A depth camera looks over the forks of a pallet truck from a notch in the top of its carriage plate, and it needs something to stand on.

The datum is the plate's front face, at the truck's centre line. The plate is 8 mm thick and the notch is 140 mm wide; its floor will be cut down to suit your part. The camera weighs 0.2 kg. Its flat foot is 4 mm thick and 110 mm wide, and takes two M4 × 10 screws from above, 90 mm apart and 42 mm behind the datum. Nothing may stand in front of the datum or more than 65 mm behind it. The camera must keep its aim when the truck runs over floor joints. 300 a year.

The camera weighs next to nothing, so stiffness and thread decide, not strength. I use a flat plate of 6 mm S235: the 10 mm screws pass the 4 mm foot and fill the thread over the shelf's full thickness, with no nuts to hold underneath.

The shelf is 136 mm wide, which leaves 2 mm on each side in the notch for easy placing. It starts flush with the carriage plate's front face, so it rests on the full 8 mm of the notch's floor and can be welded there. It reaches 54 mm back, 12 mm past the screws. The two rear corners are rounded to 5 mm, as cables and hands pass behind.

It is cut by laser and tapped, with no bends that could put the camera out of level.

The model, in build123d:

```python
"""Camera shelf.

The carriage plate's front face, the datum, lies at y = -94; +y points to the rear, x = 0 is the truck's centre line, and the shelf's underside is z = 0.
"""

import math
from build123d import *

FACE = -96
FACE_T = 2
NOTCH_HALF = 70
CAMERA_SCREWS = [(-45, -52), (45, -52)]
LEDGE_T = 6


def both_sides(*corners):
    """The right half of an outline, followed by its mirror image."""
    return [*corners, *[(-c[0], *c[1:]) for c in reversed(corners)]]


def outline(*corners):
    """A face through corners (u, v), or (u, v, radius) where they are rounded."""
    points = [Vector(c[:2]) for c in corners]
    if sum(a.cross(b).Z for a, b in zip(points, points[1:] + points[:1])) < 0:
        return outline(*reversed(corners))
    ends, edges = [], []
    for k, corner in enumerate(corners):
        here = points[k]
        back, ahead = (points[k - 1] - here).normalized(), (points[(k + 1) % len(points)] - here).normalized()
        radius, half = corner[2] if len(corner) > 2 else 0, math.radians(back.get_angle(ahead)) / 2
        ends.append((here + back * radius / math.tan(half), here + ahead * radius / math.tan(half)))
        if radius:
            edges.append(Edge.make_three_point_arc(ends[-1][0], here + (back + ahead).normalized() * (radius / math.sin(half) - radius), ends[-1][1]))
    edges += [Edge.make_line(a[1], b[0]) for a, b in zip(ends, ends[1:] + ends[:1])]
    face = Face(Wire.combine(edges)[0])
    return face if face.normal_at().Z > 0 else -face


def holes(d, *places):
    """Round holes in the sketch that is being drawn."""
    with Locations(*places):
        Circle(d / 2, mode=Mode.SUBTRACT)


with BuildPart() as shelf:
    with BuildSketch():
        add(outline(*both_sides((NOTCH_HALF - 2, FACE + FACE_T), (NOTCH_HALF - 2, -40, 5))))
        holes(4, *CAMERA_SCREWS)
    extrude(amount=LEDGE_T)

result = shelf.part
```
